Under a robotic mower a soft rubber bellows seals the moving cutter to the tub's floor. Design the piece that clamps its flange there. Datum: the floor's flat underside, on the bellows' axis.

The flange is 2 mm thick and 112 mm across, and lies against the floor round an 80 mm hole. It seals when squeezed by about a quarter; more would make it creep out. The folds below the flange bulge to 100.6 mm at mid-travel, and drift up to 2.4 mm aside when the cutter rises; they should not rub. The tub has four pilot holes of 3.1 mm for 3.9 mm thread-forming screws, evenly spaced on a 122 mm circle and 11.5 mm deep.

Ribs of the tub stand 74 mm from the axis. The rising cutter shield comes to 20 mm below the floor. The bellows pulls down with up to 20 N. Hose water, clippings and grit reach the place. 10,000 a year, one for each mower.

Between screws 86 mm apart a thin ring would bow and let the seal go slack, so stiffness decides the section. The ring is a 4.4 mm plate with a rim at its outer edge, about 2.4 mm thick, that reaches 10 mm below the floor. The rim ends 10 mm above the raised shield.

The squeeze must not depend on how hard someone drives the screws. The outer part of the plate therefore lies on the floor itself. Inside it a recess 2 mm deep takes the flange, and a bead 0.5 mm high leaves 1.5 mm for the 2 mm rubber: a quarter, every time. The bead's flanks slope, so it does not cut the rubber.

The 106 mm bore clears the folds by 2.7 mm at mid-travel. The rise flattens the folds, which then bulge up to 0.9 mm more. Only the upper two come near the bore, and as they hang from the fixed flange they take at most half of the 2.4 mm drift: 0.9 + 1.2 = 2.1 mm. That leaves 0.6 mm free. A bore of 102.4 mm would clear the folds by only 0.9 mm at mid-travel, 1.2 mm too little, and could chafe the bellows. The bead stands close to the bore's edge, from 106.4 to 111.2 mm across, so it lies wholly under the 112 mm flange. At 136 mm outside, the ring stays within the tub's ribs.

PP-GF30 does not mind water, and the shape draws from a plain two-plate mould.

The model, in build123d:

```python
"""Bellows ring. Its bead squeezes the bellows' flange against the tub by a quarter; its origin is the tub's underside."""

import math
from build123d import *

CLEAR = 4.4
RING_SCREW_R = 61
RING_T = 4.4
BELLOWS_FLANGE = 2
CUT = Mode.SUBTRACT


def outline(points):
    """A polygon; a third number rounds that corner."""
    area = sum(a[0] * b[1] - b[0] * a[1] for a, b in zip(points, points[1:] + points[:1]))
    with BuildSketch() as flat:
        Polygon(*[p[:2] for p in (points if area > 0 else points[::-1])], align=None)
        for x, y, r in (p for p in points if len(p) == 3):
            fillet(flat.vertices().sort_by_distance((x, y, 0))[0], r)
    return flat.sketch


def ring_of(r, count, start=0, about=(0, 0)):
    return [(about[0] + r * math.cos(a := math.radians(start + 360 * k / count)), about[1] + r * math.sin(a)) for k in range(count)]


def holes(points, d, z0, z1, on=Plane.XY, mode=CUT):
    add([Solid.make_cylinder(d / 2, abs(z1 - z0), Plane((p[0], p[1], min(z0, z1)))).moved(on.location) for p in points], mode=mode)


def turned(profile, mode=Mode.ADD, at=(0, 0, 0)):
    """A profile (radius, height), revolved about an upright axis."""
    revolve(Pos(at) * (Plane.XZ * outline(profile)), Axis(at, (0, 0, 1)), mode=mode)


r, seat, bead = RING_SCREW_R, -BELLOWS_FLANGE, -0.75 * BELLOWS_FLANGE
with BuildPart() as ring:
    turned([(53.1, -RING_T), (r + 4.2, -RING_T), (r + 4.4, -10), (r + 6.8, -10), (r + 7, 0), (56.4, 0), (56.3, seat), (55.6, seat), (55.2, bead), (53.6, bead), (53.2, seat), (53, seat)])  # the bore clears the raised folds
    holes(ring_of(RING_SCREW_R, 4, 45), CLEAR, -5, 0)

result = ring.part
```
